Upper housing of a round robot vacuum cleaner, 200,000 a year. Datum: body axis and top face; y runs rearward, depths downward.

- **Chassis:** radius 136.5 mm, met at depth 55, with a tongue 270.6 mm across and 2 high. Its six 2.9 mm screws arrive at depth 20, at (±60.3, −102), (±125, 9.7) and (±68, 104).
- **Front cover:** closes the front half from depth 9.2 to 55; four 2.6 mm screws at radius 127.5, 13.5° and 75.25° each side of the nose.
- **Lid:** radius 112, 2.6 thick, flush; 2 mm hinge pins at y −61.6, depth 2.4.
- **Bin:** 143 wide from y 0.8 to 81, lifted out upward; its front part reaches y −28.8, the clasp and hinges of its own lid y −34.9 and 86.4. Sprung barbs at x ±50.1 catch at depth 6, released by fingers beside them.
- **Blower:** behind the bin; exhaust leaves only at the rear, between depths 21 and 52.
- **Controls:** 16 mm start button at (0, −82). Under the lid, a snap-in power switch for a cut-out of 13.5 by 8.5 mm at (83, −47.5), a buzzer at (15.2, −46) and an 8 by 2 mm magnet at (0, 103).
- **Below the deck:** battery bay ahead of the bin, its roof at depth 24.2; upright port plate between bin and blower, 92 wide, from y 83.7 to 85.7, its top at depth 13.1; foam muffler before the exhaust, 58 wide, from y 122 to 130.

Lifted by its rim, the shell carries 21 N.

A large, stiff cover with many fittings at this volume is an ABS moulding. The main wall is 2.8 mm. The side leans outward by about 1°, so it leaves the tool, and a 7.5 mm shoulder rounds the top.

The lid lies in a recess with its deck at depth 3.2, which hides bin and finger wells. The deck's opening ends at x ±49.1, so the bin's barbs catch under it by 1 mm. Wells beside them, about 20 mm long, admit a fingertip.

Walls hang from the deck round the bin and keep dust from the electronics. Others enclose the blower, whose air leaves through 13 slots of 2.2 by 24 mm, about 675 mm² in all. One slide forms these.

Six posts reach down to depth 20 for the chassis screws. Round the rear half, a rebate of 270.9 mm fits over the tongue with 0.15 mm of room. The hinge slots are open from below, so the pins go in from inside.

The model, in CadQuery:

```python
"""Upper shell, lying on its top: z is the depth below the top face."""

import math
import cadquery as cq

SEAM = 55
RIM_R = 136.5
WALL, THIN = 2.8, 1.6  # main walls, inner housings
DRAFT, FINE = 1, 0.6
SIDES = (1, -1)
PILOT = {2.2: 1.75, 2.5: 2, 2.6: 2.1, 2.9: 2.3}  # cored holes for thread-forming screws
TOWERS = [(s * x, y) for x, y in ((60.3, -102), (125, 9.7), (68, 104)) for s in SIDES]
TOWER_Z = 20
BAY_X = (-43, 33)
BAY_Z = 27
SHOULDER_R, SHELL_TOP_R = 7.5, 135.6
BAND_R = 140
BAND_TOP = 9.2
BAND_END = -0.6
BAND_SCREW_R = 127.5
BAND_SCREWS = (-14.75, -76.5, -103.5, -165.25)
LID_R = 112
LID_X = 96
DECK = 3.2
HINGE_Y = -61.6
HINGE_Z = 2.4
HINGE_R = 2.2
TAIL_X, TAIL_L = (74, 90), 12.5  # two tails ahead of the hinge stop the open lid
LID_MAGNET = (0, 103)
BUTTON_Y = -82
BUTTON_D = 16
BUZZER = (15.2, -46)
ROCKER = (83, -47.5)
ROCKER_Z = 7.2
VENTS, VENT_PITCH, VENT_W, VENT_Z = 13, 4.2, 2.2, (24, 48)
BIN_X = 71.5
BIN_Y = (0.8, 81)
BIN_RIM = 6.1
SNOUT_X = 44
SNOUT_Y = -28.8
CATCH_X = 48.8
CATCH_BARB = 1.3
FINGER_X, FINGER_Y, FINGER_Z = 70.6, (-24.6, -4.6), 22  # a well of 20 x 20 beside each catch
CLASP_X = 8
CLASP_Y = -30.2
CLASP_T = 1.5
CLASP_STOP = CLASP_Y - CLASP_T - 1.9  # two ears of the bin keep its lid's clasp from being bent further
BIN_HINGE = (BIN_Y[1] + 3, BIN_RIM)
BIN_LUG = (55, 61, 66.3)
PORT_Y = 83.7
PORT_X = 46
COLLAR_Z = 13
GROOVE_Z = 27
WELL_SEAM = 44.5  # the walls of the bin's well and the blower's chamber meet here, the shell's from above and the chassis's from below
CHAMBER_X = 57
MUFFLER_X, MUFFLER_Y, MUFFLER_Z = 29, (122, 130), (21, 52)


def polar(radius, angle, about=(0, 0)):
    return about[0] + radius * math.cos(math.radians(angle)), about[1] + radius * math.sin(math.radians(angle))


def wider_first(z0, z1, draft, grow=0.0):
    """The levels with the wider end first, the draft from there, and the growth of the outline there."""
    if draft < 0:
        return z1, z0, -draft, grow + abs(z1 - z0) * math.tan(math.radians(-draft))
    return z0, z1, draft, grow


def block(x0, x1, y0, y1, z0, z1, draft=0.0, r=0.0, grow=0.0):
    """A rectangle extruded from z0 to z1; it narrows toward z1 by the draft."""
    z0, z1, draft, grow = wider_first(z0, z1, draft, grow)
    width, height = x1 - x0 + 2 * grow, y1 - y0 + 2 * grow
    base = cq.Workplane("XY", origin=((x0 + x1) / 2, (y0 + y1) / 2, z0))
    if r:
        outline = base.rect(width - 2 * (r + grow), height - 2 * (r + grow)).offset2D(r + grow)
    else:
        outline = base.rect(width, height)
    return outline.extrude(z1 - z0, taper=draft)


def pins(d, centres, z0, z1, draft=0.0):
    """Discs extruded from z0 to z1; they narrow toward z1 by the draft."""
    z0, z1, draft, grow = wider_first(z0, z1, draft)
    return cq.Workplane("XY", origin=(0, 0, z0)).pushPoints(centres).circle(d / 2 + grow).extrude(z1 - z0, taper=draft)


def pilots(d, centres, mouth, floor):
    """Cored holes for thread-forming screws."""
    return pins(PILOT[d] + 0.1, centres, mouth, floor, FINE)


def and_left(body):
    return body.mirror("YZ", union=True)


def well(z0, z1, draft=0.0, grow=0.0, side=CATCH_X + CATCH_BARB + 0.5):
    """The bin's well, with a niche for the clasp"""
    x, front, step, rear = BIN_X + 0.6, SNOUT_Y - 0.6, BIN_Y[0] - 0.6, BIN_Y[1] + 0.6
    niche = block(-CLASP_X - 2.6, CLASP_X + 2.6, CLASP_STOP - 1.8, front + 10, z0, z1, draft, grow=grow)
    snout = block(-side, side, front, step + 10, z0, z1, draft, grow=grow)
    z0, z1, draft, grow = wider_first(z0, z1, draft, grow)
    x, step, rear = x + grow, step - grow, rear + grow
    bevel = 2.3 + (2 - math.sqrt(2)) * grow
    return (
        cq.Workplane("XY", origin=(0, 0, z0))
        .polyline([(-x, step), (x, step), (x, rear - bevel), (x - bevel, rear), (bevel - x, rear), (-x, rear - bevel)])
        .close()
        .extrude(z1 - z0, taper=draft)
        .union(snout)
        .union(niche)
    )


def shell_r(z):
    return SHELL_TOP_R + (RIM_R - SHELL_TOP_R) * (z - SHOULDER_R) / (SEAM - SHOULDER_R)


def dome(inset, foot=SEAM):
    return (
        cq.Workplane("XZ")
        .polyline([(0, inset), (shell_r(inset) - inset, inset), (shell_r(foot) - inset, foot), (0, foot)])
        .close()
        .revolve(360, (0, 0, 0), (0, 1, 0))
        .faces("<Z")
        .edges()
        .fillet(SHOULDER_R - inset)
    )


def lid(z0, z1, grow=0.0):
    x, front = LID_X + grow, HINGE_Y - HINGE_R - grow
    side = -math.sqrt((LID_R + grow) ** 2 - x ** 2)
    return (
        cq.Workplane("XY", origin=(0, 0, z0))
        .moveTo(x, side)
        .threePointArc((0, LID_R + grow), (-x, side))
        .lineTo(-x, front)
        .lineTo(x, front)
        .close()
        .extrude(z1 - z0)
    )


def well_niches(t):
    """The wells for two fingers and the niches for the bin's hinges, grown by t."""
    fingers = block(SNOUT_X, FINGER_X, *FINGER_Y, DECK - 0.5 + t, FINGER_Z + t, DRAFT, 2, t)
    hinges = block(BIN_LUG[0] - 1, BIN_LUG[2] + 1, BIN_Y[1] - 3, BIN_HINGE[0] + 3.6, DECK - 0.5 + t, BIN_RIM + 5.4 + t, DRAFT, 1, t)
    return and_left(fingers.union(hinges))


def top_recesses(t):
    """All that is sunk into the top, grown by t."""
    hinge = block(-LID_X, LID_X, HINGE_Y - HINGE_R - 0.5, HINGE_Y + HINGE_R, -0.5, HINGE_Z + HINGE_R + 0.2 + t, grow=0.3 + t)
    tails = and_left(block(*TAIL_X, HINGE_Y - TAIL_L - 0.3, HINGE_Y + HINGE_R, -0.5, HINGE_Z + TAIL_L + 0.6 + 0.7 * t, FINE, grow=0.3 + 0.7 * t))  # the tails meet the rear walls
    rocker = block(ROCKER[0] - 10, ROCKER[0] + 10, ROCKER[1] - 7, ROCKER[1] + 7, 1, ROCKER_Z + 0.65 * t, 3, 2, 0.65 * t)
    magnet = pins(8.1 + 1.4 * t, [LID_MAGNET], 1, DECK + 2 + 0.7 * t)
    notch = block(-16, 16, LID_R - 2, LID_R + 12, -0.5, DECK + 3 + t, 3, 3.5, t)  # finger notch
    return lid(-0.5, DECK + t, 0.3 + t).union(hinge).union(tails).union(rocker).union(magnet).union(notch)


def hinge_slots(foot):
    return and_left(block(LID_X + 0.3, LID_X + 14, HINGE_Y - 1.1, HINGE_Y + 1.1, HINGE_Z - 1.1, foot, -FINE))


def vent_slots():
    return (
        cq.Workplane("XZ", origin=(0, RIM_R + 1, sum(VENT_Z) / 2))
        .rarray(VENT_PITCH, 1, VENTS, 1)
        .rect(VENT_W, VENT_Z[1] - VENT_Z[0])
        .extrude(9)
        .edges("|Y")
        .fillet(1)
    )


screws = [polar(BAND_SCREW_R, angle) for angle in BAND_SCREWS]
foot, (front, _), (top, bottom) = WELL_SEAM - 0.2, MUFFLER_Y, MUFFLER_Z

# the bin's well
collar = (
    well(DECK + 1, foot, FINE, 2)
    .union(well_niches(THIN))
    .cut(well(DECK + WALL, foot, -FINE))
    # over the battery bay, the port plate and its grooves
    .cut(block(BAY_X[0] - 4.3, BAY_X[1] + 4.3, CLASP_STOP - 6, SNOUT_Y + 1, foot, BAY_Z - WALL - 0.2, DRAFT))
    .cut(block(3 - PORT_X, PORT_X - 3, BIN_Y[1] - 1, BIN_Y[1] + 4, foot, COLLAR_Z, DRAFT))
    .cut(block(-PORT_X - 2.8, PORT_X + 2.8, BIN_Y[1] - 1, BIN_Y[1] + 4, foot, GROOVE_Z - 0.2, DRAFT))
    # keep the port plate in its grooves
    .union(and_left(block(PORT_X - 12, PORT_X - 10.4, BIN_Y[1] + 2, PORT_Y + 2, COLLAR_Z, DECK + 1, -FINE)))
)

channel = block(MUFFLER_X - 3, MUFFLER_X + 1.5, front - 1.6, front - 0.4, bottom, 1, -FINE).union(
    block(MUFFLER_X + 0.3, MUFFLER_X + 1.5, front - 1.6, RIM_R, bottom, 1, -FINE)
)
# the blower's chamber; its only way out is through the muffler
chamber = (
    and_left(block(CHAMBER_X - 0.55, CHAMBER_X + 0.55, BIN_Y[1] + 1.8, RIM_R, foot, DECK + 1, -FINE))
    .union(and_left(block(CHAMBER_X - 1, CHAMBER_X + 1, LID_R - 20, RIM_R, 1, DECK + 1)))
    .union(and_left(channel))
    .union(block(-MUFFLER_X - 1, MUFFLER_X + 1, front - 0.8, front + 1, top, 1, -FINE))
)

shell = (
    dome(0)
    .cut(dome(WALL, SEAM + 1))
    .cut(pins(2 * RIM_R - 2.1, [(0, 0)], SEAM - 2.2, SEAM))  # rebate for the chassis
    .cut(block(-BAND_R, BAND_R, -BAND_R, BAND_END + 0.2, SEAM, BAND_TOP, DRAFT))  # the front band closes this
)

shell = (
    shell.union(top_recesses(WALL).intersect(dome(0.5)))
    .union(chamber.intersect(dome(0.5)))
    .union(collar)
    .union(pins(6, TOWERS, TOWER_Z, 1, -FINE))
    .union(pins(5.6, screws, BAND_TOP, 1, -FINE))
    # cheeks for the lid's pins
    .union(and_left(block(LID_X + 2, LID_X + 6.3, HINGE_Y - 2.7, HINGE_Y + 2.7, HINGE_Z + HINGE_R, 1, -FINE)))
    .union(
        cq.Workplane("XY", origin=(0, BUTTON_Y, 1))
        .circle((BUTTON_D + 7.8) / 2)
        .circle((BUTTON_D + 5) / 2)
        .extrude(WALL + 2)
    )
)

shell = (
    shell.cut(top_recesses(0))
    .cut(well(0, DECK + WALL, side=CATCH_X + 0.3))
    .cut(well_niches(0))
    .cut(hinge_slots(8))
    .cut(vent_slots())
    .cut(pins(BUTTON_D + 0.6, [(0, BUTTON_Y)], -1, WALL))
    .cut(pins(2, [BUZZER, *(polar(4, 60 * k, BUZZER) for k in range(6))], DECK, DECK + WALL))  # sound holes
    # rocker switch cut-out 13.5 x 8.5
    .cut(block(ROCKER[0] - 6.75, ROCKER[0] + 6.75, ROCKER[1] - 4.25, ROCKER[1] + 4.25, ROCKER_Z, ROCKER_Z + 3))
    .cut(pilots(2.9, TOWERS, TOWER_Z, WALL))
    .cut(pilots(2.6, screws, BAND_TOP, WALL - 0.4))
    # hold the bin against the port's gasket
    .union(and_left(block(BIN_X - 7.6, BIN_X - 4.6, BIN_Y[0] - 1.2, BIN_Y[0] - 0.12, DECK, DECK + 6, FINE)))
)

result = shell
```
